A gripper carriage slides on top of a flat rail and must not lift off. This part holds it down from underneath and travels with it. Measure from the carriage's pin axis, X outward, and from the rail's top face.

The rail is 5 mm thick, with a slot 5.5 mm wide along its middle. The carriage's flat underside is at height 0, open to the slot from X −11.5 to 2.65 over a width of 5.3 mm. It takes M3 screws at X 0 and X −8.5. At full opening the slot's round end comes to X 2.55, and this part must stop the carriage there.

The carriage is guided from X −11.5 to 9. A push on the jaw lifts the inner end with up to 160 N. Vertical play should be about 0.2 mm. Below the rail it passes a window that is 19.2 mm wide down to −9 mm, then narrows evenly to 10 mm at −13.6 mm, which leaves room for the heads of the screws. Greased, indoors, up to 54 °C. Make 100 a year without tooling.

One T-shaped piece does the holding, the play and the stop. The neck goes up through the slot and is clamped against the carriage, so its height alone sets the play: 5.2 mm on a 5 mm rail leaves 0.2 mm, however hard the screws are tightened.

The neck is 5.1 mm wide, 0.2 mm a side in the slot. Its round outer end lies at X 2.55 and meets the slot's end.

The plate is 20.5 mm long, the full guided length, because the lifting force falls as the guide grows. It is 18 mm wide, which leaves 0.6 mm a side in the window, and 3.2 mm thick. Both screws pass through neck and plate in 3.2 mm holes; the one at X −8.5 is near the end that gets lifted.

I print it in PETG, flat with the neck upward. The running face and the neck's height then come in whole layers, and nothing needs support.

The model, in build123d:

```python
"""Keeper. Holds a carriage down from under the rail. Its neck is clamped to the carriage through the slot, and its height sets the play. The rail's top face, height 0 in the brief, lies at Z = 40 here"""

from build123d import *

SLIDE_PLAY = 0.2  # a side, and under the rail
EDGE_BREAK = 0.4
MOUTH = 0.3  # chamfer of a screw's hole
M3_CLOSE = 3.2
RAIL_T = 5
RAIL_TOP = 40
SLOT_W = 5.5
CARRIAGE_OUT = 9
GUIDE_IN = -11.5
KEEPER_W, KEEPER_T, KEEPER_CORNER, KEEPER_SCREW_X = 18, 3.2, 1, -8.5
RAIL_FOOT = RAIL_TOP - RAIL_T
NECK_W = SLOT_W - 2 * SLIDE_PLAY
KEEPER_TOP = RAIL_FOOT - SLIDE_PLAY
KEEPER_FOOT = KEEPER_TOP - KEEPER_T
KEEPER_SCREWS = [(0, 0), (KEEPER_SCREW_X, 0)]


def from_below(z):
    """Place for a hole that enters upward at that level."""
    return Location((0, 0, z), (180, 0, 0))


with BuildPart() as keeper:
    with BuildSketch(Plane.XY.offset(KEEPER_FOOT)), Locations((GUIDE_IN, 0)):
        RectangleRounded(CARRIAGE_OUT - GUIDE_IN, KEEPER_W, KEEPER_CORNER, align=(Align.MIN, Align.CENTER))
    extrude(amount=KEEPER_T)
    chamfer(keeper.edges().group_by(Axis.Z)[0], EDGE_BREAK)

    with BuildSketch(Plane.XY.offset(KEEPER_TOP)), Locations(((GUIDE_IN + NECK_W / 2) / 2, 0)):
        SlotOverall(NECK_W / 2 - GUIDE_IN, NECK_W)
    extrude(amount=RAIL_TOP - KEEPER_TOP)
    chamfer(keeper.edges().group_by(Axis.Z)[-1], SLIDE_PLAY)

    with Locations(from_below(KEEPER_FOOT)), Locations(KEEPER_SCREWS):
        CounterSinkHole(M3_CLOSE / 2, M3_CLOSE / 2 + MOUTH, counter_sink_angle=90)

result = keeper.part
```
